This part holds a forearm prosthesis to the upper arm. From the elbow pivot's centre, y runs along the pivot, z up the arm, x to the back. Arm and padding measure 77 mm across, about an axis at x = 8; a 38 mm strap closes the back. The forearm's ears, 33 mm across, fill y = ±36 to ±43.5, with 26 mm hubs to ±44.5. On each hub sits a bush, 9 mm outside, flange 18 × 1 mm; its 15.4 mm cap starts at ±48.5. The ears' rims are notched to a 13.4 mm radius, to stop the bend at 0° and 110° against 17.5 N m. A dial with a 23.2 mm base stands in front at z = 87. From it two cords, in 2.5 mm liners, run to sheaves at y = ±39.9, radius 11 mm, behind the pivot, at 192 N each. Two eyelets with 4 mm shanks are pressed in at z = 87, 42° to each side of the dial, their heads seated 45 mm from the arm's axis. Sweat and rain; 150 a year, each to measure.

Two curved cord ways inside a wall that differs for each wearer call for sintered PA12. Both bosses are then reamed on one line.

The shell is 3.5 mm thick, from 38.5 to 42 mm in radius. Its 2.7 mm tunnels lie at 39.7 mm, which leaves 0.95 mm outside but just breaks the inner face, so a rib under the padding roofs them. Slits of 1.8 mm let powder out, and the 2.5 mm liner can't escape through them.

Each arm ends in a 33 mm boss outside the ear. A lug 2.7 mm high and 7.2 mm wide runs in the ear's notch: 17.5 N m ÷ 2 ÷ 15 mm = 583 N, or 30 MPa. A groove 0.8 mm deep lets the hub slide into the boss, and the cap lies in a recess.

Six printed dogs keep the dial's base from turning. Studs in the bore carry the strap's webbing.

The part in CadQuery (millimetres):

```python
"""Cuff."""

import math
import cadquery as cq

ELBOW_RANGE = 110
M3_CLEAR = 3.4
M3_SINK = 6.9
CORD_D = 1.2
CORD_WAY = 1.8
LINER_D = 2.5
LINER_PLAY = 0.2
EYELET_D = 4
EAR_R, EAR_IN, EAR_OUT = 16.5, 36, 43.5
EAR_HUB, EAR_HUB_D, CUFF_ENTRY = EAR_OUT + 1, 26, 225  # a hub thickens the outer cheek round the post; it enters the cuff's boss by a groove at that angle
BUSH_D, BUSH_FLANGE, BUSH_FLANGE_T = 9, 18, 1
BOSS_R, BOSS_IN, BOSS_OUT = 16.5, EAR_OUT + 0.5, 51
BOSS_POCKET, BOSS_POCKET_DEPTH = (10.8, 14.5, 165, 335), 4.5  # in its inner face: radii and angles
CORD_Y, CORD_R = 39.9, 11  # each sheave turns in a slot of the ear, and its cord comes and goes in that plane
GUARD_R = 13.4
STOP_LUG = (-20, 70)  # the cuff's lug runs in a notch of the ear's rim
CAP_D = 15.4
CAP_IN = 48.5
CAP_GAP = 0.4
CUFF_X, CUFF_R, CUFF_WALL = 8, 42, 3.5
CUFF_FLARE = [(0, 110), (0, 50), (3.4, 17)]  # growth of the radius, height
CUFF_LOWER = [(-13, 21), (-12, 33), (-12.5, 43), (-16, 51.5), (-23, 60), (-30, 64), (-42, 66.5)]
CUFF_UPPER = [(-42, 107), (-30, 101), (-22, 98), (-11, 94), (2, 87), (17, 77), (27, 65), (29.5, 52), (26.5, 36), (16, 21)]
FOLD_RELIEF = (9, 28)  # width, and the slope at which it opens
ARM_COVE, BOSS_SLOPE = [(2.8, 27), (6.8, 20.5)], 48  # outside, each arm thickens and blends into the slope of its boss
ARM_INSIDE = [(37.5, 21), (38.7, 44)]  # inside, it runs down flat: y, z
DIAL_Z, CUFF_EYELET = 87, (42, 45)  # eyelets: angle from the front, radius of the boss's face
CUFF_EYELET_BOSS, CUFF_EYELET_BLEND = [(8, -5), (4, 0)], 5
TUNNEL_R, TUNNEL_RIB = 39.7, (4.7, 0.4)  # each cord runs in a lined tunnel in the wall; a rib under the pad (width, offset) roofs it
TUNNEL_ARCH = [(141, 75.5), (124, 68.5), (110, 58)]  # angle from the back, z
TUNNEL_ARM = [(-1.8, 38.6, 46), (3.5, 40.2, 29)]  # x, y, z on down each arm
TUNNEL_END = (15.8, 55)  # radius and angle at which it opens toward the sheave
TUNNEL_SLITS = ((30, 49), (20, 26))  # from z to z it is open for blowing out, narrower than its liner
PAD_R = CUFF_R - CUFF_WALL
STRAP_W, STRAP_T, TAB_T, STRAP_Z = 38, 1.5, 0.8, 70
STRAP_START = 94
STRAP_END = 44
ANCHOR_W, ANCHOR_STUDS, STUD_D, STUD_HEAD = 18, (70, 84), 4, (5.6, 1)  # strap and tab end in tongues, buttoned into the cuff
ANCHOR_Z = (ANCHOR_W - STRAP_W) / 2
DIAL_BOSS, DIAL_BLEND = [(17, -8), (13.4, 6)], 6
REEL_R = 11.6
REEL_FLOOR = 1
REEL_LEDGE = 2
DOG_R, DOG_W, DOG_H, DOGS = 7.5, 3.5, 2, (0, 50, 130, 180, 260, 310)  # the cuff's dogs hold the reel base, in one way only
DRUM_R = 5.5
CORD_EXITS, EXIT_RUN, EXIT_DROPS = {-1: 170, 1: 42}, 10.5, {-1: 3.8, 1: 4.3}  # where each cord leaves the drum, and its ramp to the tunnel
PLAY = 0.3
PRESS = 0.03
RUN = 0.1


def polar(radius, angle, centre=(0, 0)):
    return centre[0] + radius * math.cos(math.radians(angle)), centre[1] + radius * math.sin(math.radians(angle))


def side(y):
    """The XZ plane at y; it extrudes toward -Y."""
    return cq.Workplane("XZ", origin=(0, y, 0))


def rod(diameter, start, end):
    way = cq.Vector(end) - cq.Vector(start)
    return cq.Workplane(cq.Plane(start, normal=way)).circle(diameter / 2).extrude(way.Length)


def pipe(path, diameter):
    start = cq.Plane(path.positionAt(0), normal=path.tangentAt(0))
    return cq.Workplane(start).circle(diameter / 2).sweep(path)


def sector(work, inner, outer, start, end):
    """The outline between two radii and two angles."""
    middle = (start + end) / 2
    return (
        work.moveTo(*polar(inner, start))
        .lineTo(*polar(outer, start))
        .threePointArc(polar(outer, middle), polar(outer, end))
        .lineTo(*polar(inner, end))
        .threePointArc(polar(inner, middle), polar(inner, start))
        .close()
    )


def round_piece(profile):
    """A solid of revolution about Z inside a profile of (radius, height)."""
    points = [(0, profile[0][1]), *profile, (0, profile[-1][1])]
    return cq.Workplane("XZ").polyline(points).close().revolve(360, (0, 0, 0), (0, 1, 0))


def countersink(depth):
    """The hole for a flush M3 screw whose head ends at z = 0."""
    cone = (M3_SINK - M3_CLEAR) / 2 - 0.1
    return round_piece([(M3_SINK / 2, 3), (M3_SINK / 2, 0.1), (M3_CLEAR / 2, -cone), (M3_CLEAR / 2, -depth)])


DIAL = cq.Location(cq.Plane((CUFF_X - CUFF_R, 0, DIAL_Z), xDir=(0, 0, 1), normal=(-1, 0, 0)))


def cuff_eyelet(hand):
    angle, radius = 180 - hand * CUFF_EYELET[0], CUFF_EYELET[1]
    return cq.Location(cq.Plane((*polar(radius, angle, (CUFF_X, 0)), DIAL_Z), xDir=(0, 0, 1), normal=(*polar(1, angle), 0)))


def upper_arm(radius, lower=CUFF_FLARE[2:]):
    """The round body that the cuff is cut from, flared toward the elbow."""
    top, *flare = [(radius + more, z) for more, z in CUFF_FLARE[:2] + lower]
    arm = (
        cq.Workplane("XZ")
        .moveTo(*flare[-1])
        .lineTo(0, flare[-1][1])
        .lineTo(0, top[1])
        .lineTo(*top)
        .lineTo(*flare[0])
    )
    for point in flare[1:]:
        arm = arm.tangentArcPoint(point, relative=False)
    return arm.close().revolve(360, (0, 0, 0), (0, 1, 0)).translate((CUFF_X, 0, 0))


def at_foot(edge, place, reach):
    """Whether an edge lies on the arm's round face, within reach of a boss's place."""
    point = edge.positionAt(0.5)
    on_arm = abs(math.hypot(point.x - CUFF_X, point.y) - CUFF_R) < 0.01
    return on_arm and (point - cq.Vector(place.toTuple()[0])).Length < reach


def between_arms():
    """The room between the flat insides of the cuff's arms."""
    half = [(ARM_INSIDE[0][0], -30), *ARM_INSIDE, (CUFF_R, 120)]
    points = half + [(-y, z) for y, z in half[::-1]]
    return cq.Workplane("YZ", origin=(-60, 0, 0)).polyline(points).close().extrude(120)


def exit_ramp(hand):
    """A cord's way in the dial: off the drum on a tangent, and down to the tunnel's mouth."""
    radius, level = DRUM_R + CORD_D / 2, REEL_LEDGE + CORD_D / 2
    ramp = cq.Edge.makeTangentArc(
        cq.Vector(radius, 0, level),
        cq.Vector(0, 1, 0),
        cq.Vector(radius, EXIT_RUN, level - EXIT_DROPS[hand]),
    )
    return ramp.moved(DIAL * cq.Location((0, 0, 0), (0, 0, 1), CORD_EXITS[hand]))


SHEAVE_ENTRY = TUNNEL_END[1] - math.degrees(math.acos(CORD_R / TUNNEL_END[0]))


def tunnel_way(hand):
    """One sweep from the dial round the arch and down the arm; it ends on a tangent to the sheave."""
    ramp, plane = exit_ramp(hand), hand * CORD_Y
    end, onto = (cq.Vector(x, plane, z) for x, z in (polar(*TUNNEL_END), polar(CORD_R, SHEAVE_ENTRY)))
    arch = [cq.Vector(*polar(TUNNEL_R, hand * angle, (CUFF_X, 0)), z) for angle, z in TUNNEL_ARCH]
    arm = [cq.Vector(x, hand * y, z) for x, y, z in TUNNEL_ARM]
    return cq.Edge.makeSpline(
        [ramp.positionAt(1), *arch, *arm, end],
        tangents=[ramp.tangentAt(1), (onto - end).normalized()],
        scale=False,
    )


def tunnel_share(path, z):
    """How far along the tunnel that height lies."""
    return min((k / 200 for k in range(201)), key=lambda t: abs(path.positionAt(t).z - z))


def to_arm(point):
    """The way from a point of the cuff toward its axis."""
    return cq.Vector(CUFF_X - point.x, -point.y, 0).normalized()


def anchor_studs(hand):
    """Places on the cuff's bore that face the arm."""
    return [
        cq.Location(cq.Plane((*polar(PAD_R, hand * angle, (CUFF_X, 0)), STRAP_Z + ANCHOR_Z), normal=(*polar(-1, hand * angle), 0)))
        for angle in ANCHOR_STUDS
    ]


lean = math.tan(math.radians(ELBOW_RANGE - 90))

root = CUFF_R + ARM_COVE[-1][0] + 0.2, ARM_COVE[-1][1]
low, high = polar(-60, 90 + BOSS_SLOPE, root), polar(13, 90 + BOSS_SLOPE, root)
bosses = (
    side(BOSS_OUT)
    .moveTo(BOSS_R, 0)
    .lineTo(BOSS_R, 32)
    .lineTo(*polar(30, 79, polar(BOSS_R, 169)))
    .lineTo(*polar(BOSS_R, 169))
    .threePointArc(polar(BOSS_R, 264.5), (BOSS_R, 0))
    .close()
    .extrude(2 * BOSS_OUT)
    .intersect(round_piece([low, high]).translate((CUFF_X, 0, 0)))
)
bosses = bosses.edges().filter(lambda e: abs(e.Center().y) > BOSS_IN).fillet(2)
bosses = bosses.cut(between_arms())

cuff = upper_arm(CUFF_R, ARM_COVE).union(round_piece(DIAL_BOSS).val().moved(DIAL))
cuff = cuff.edges().filter(lambda e: at_foot(e, DIAL, DIAL_BOSS[0][0])).fillet(DIAL_BLEND)
for hand in (1, -1):
    cuff = cuff.union(round_piece(CUFF_EYELET_BOSS).val().moved(cuff_eyelet(hand)))
cuff = (
    cuff.edges()
    .filter(lambda e: any(at_foot(e, cuff_eyelet(hand), CUFF_EYELET_BOSS[0][0]) for hand in (1, -1)))
    .fillet(CUFF_EYELET_BLEND)
)
cuff = cuff.cut(upper_arm(PAD_R).intersect(between_arms()))
cuff = cuff.intersect(
    cq.Workplane("XZ")
    .spline(CUFF_LOWER)
    .lineTo(*CUFF_UPPER[0])
    .spline(CUFF_UPPER[1:], includeCurrent=True)
    .close()
    .extrude(60, both=True)
)
cuff = (
    cuff.faces()
    .filter(lambda f: f.geomType() == "EXTRUSION")
    .edges()
    .filter(lambda e: e.Center().z > CUFF_LOWER[0][1] + 1)
    .fillet(1.2)
)
cuff = cuff.union(bosses)

for hand in (1, -1):  # reliefs that clear the fold of the elbow
    slope = -hand * FOLD_RELIEF[1]
    cuff = cuff.cut(
        cq.Workplane(cq.Plane((-22, hand * 50, 16.5), xDir=(-1, -hand, 0), normal=(18, -hand * 18, 5)))
        .center(*polar(5, slope))
        .slot2D(10 + FOLD_RELIEF[0], FOLD_RELIEF[0], slope)
        .extrude(26)
    )

# room for the forearm's ears and rim, less the stop lugs
room = (
    side(BOSS_IN)
    .circle(EAR_R + 0.8)
    .extrude(2 * BOSS_IN)
    .union(
        side(BOSS_IN)
        .polyline([(-20, 18 + 20 * lean), (-20, 0), (5, 0), (5, 18 - 5 * lean)])
        .close()
        .extrude(2 * BOSS_IN)
    )
    .cut(sector(side(BOSS_IN), GUARD_R + PLAY, EAR_R + 2, *STOP_LUG).extrude(2 * BOSS_IN))
)
cuff = cuff.cut(room)

# the lugs are as wide as the ears
lugs = sector(side(BOSS_IN), GUARD_R + PLAY, BOSS_R - RUN, *STOP_LUG).extrude(BOSS_IN - EAR_IN - PLAY)
cuff = cuff.union(lugs.mirror("XZ", union=True))

pockets = sector(side(BOSS_IN + BOSS_POCKET_DEPTH), *BOSS_POCKET).extrude(BOSS_POCKET_DEPTH)
cuff = cuff.cut(pockets.mirror("XZ", union=True))

# the hubs' way in
entries = (
    side(EAR_HUB + PLAY)
    .center(*polar(BOSS_R / 2, CUFF_ENTRY))
    .slot2D(BOSS_R + EAR_HUB_D + 2 * PLAY, EAR_HUB_D + 2 * PLAY, CUFF_ENTRY)
    .extrude(EAR_HUB + PLAY - BOSS_IN)
)
cuff = cuff.cut(entries.mirror("XZ", union=True))

flanges = side(EAR_HUB + BUSH_FLANGE_T).circle(BUSH_FLANGE / 2 + PLAY).extrude(BUSH_FLANGE_T)
cuff = cuff.cut(flanges.mirror("XZ", union=True))

caps = side(BOSS_OUT).circle(CAP_D / 2 + 0.7).extrude(BOSS_OUT - CAP_IN + CAP_GAP)
cuff = cuff.cut(caps.mirror("XZ", union=True))
cuff = cuff.cut(rod(BUSH_D, (0, -BOSS_OUT, 0), (0, BOSS_OUT, 0)))

for hand, webbing_t in ((1, STRAP_T), (-1, 2 * TAB_T + RUN)):
    path = tunnel_way(hand)
    last = tunnel_share(path, TUNNEL_SLITS[0][1] - 1.5)
    roofed = [path.positionAt(0.035 + (last - 0.035) * k / 6) for k in range(7)]
    rib = cq.Edge.makeSpline([point + to_arm(point) * TUNNEL_RIB[1] for point in roofed])
    cuff = cuff.union(pipe(rib, TUNNEL_RIB[0]))
    for ends in TUNNEL_SLITS:
        low, high = (path.positionAt(tunnel_share(path, z)) for z in ends)
        run = high - low
        cuff = cuff.cut(
            cq.Workplane(cq.Plane(low + run * 0.5, xDir=run, normal=run.cross(to_arm(low)).cross(run)))
            .slot2D(run.Length + CORD_WAY, CORD_WAY)
            .extrude(CUFF_WALL)
        )
    start, start_way = path.positionAt(0), path.tangentAt(0)
    end, end_way = path.positionAt(1), path.tangentAt(1)
    cuff = cuff.cut(rod(LINER_D + 0.5, start + start_way * 0.5, start - start_way * 3))
    cuff = cuff.cut(rod(CORD_WAY, end - end_way * 0.5, end + end_way * 6))

    # the seat and studs of the webbing's tongue
    seat = cq.Workplane("XY", origin=(CUFF_X, 0, STRAP_Z + ANCHOR_Z - ANCHOR_W / 2 - 0.5))
    angles = sorted((hand * STRAP_END, hand * (STRAP_START + 0.5)))
    cuff = cuff.cut(sector(seat, PAD_R - 1, PAD_R + webbing_t, *angles).extrude(ANCHOR_W + 1))
    for stud in anchor_studs(hand):
        cuff = cuff.union(rod(STUD_D, (0, 0, -2), (0, 0, 0.5)).val().moved(stud))
        cuff = cuff.union(rod(STUD_HEAD[0], (0, 0, 0.1), (0, 0, 0.1 + STUD_HEAD[1])).val().moved(stud))

cuff = cuff.cut(rod(2 * (REEL_R + 0.15), (0, 0, -REEL_FLOOR), (0, 0, 10 - REEL_FLOOR)).val().moved(DIAL))
dog = (
    cq.Workplane("XY")
    .box(REEL_R + 1 - DOG_R, DOG_W, DOG_H, centered=(False, True, False))
    .translate((DOG_R, 0, -REEL_FLOOR))
)
for angle in DOGS:
    cuff = cuff.union(dog.val().moved(DIAL * cq.Location((0, 0, 0), (0, 0, 1), angle)))
cuff = cuff.cut(countersink(CUFF_WALL).val().moved(DIAL * cq.Location((0, 0, 0.1 - CUFF_WALL), (1, 0, 0), 180)))
for hand in (1, -1):
    cuff = cuff.cut(rod(EYELET_D - PRESS, (0, 0, 1), (0, 0, -9)).val().moved(cuff_eyelet(hand)))
    cuff = cuff.cut(pipe(tunnel_way(hand), LINER_D + LINER_PLAY))

result = cuff
```
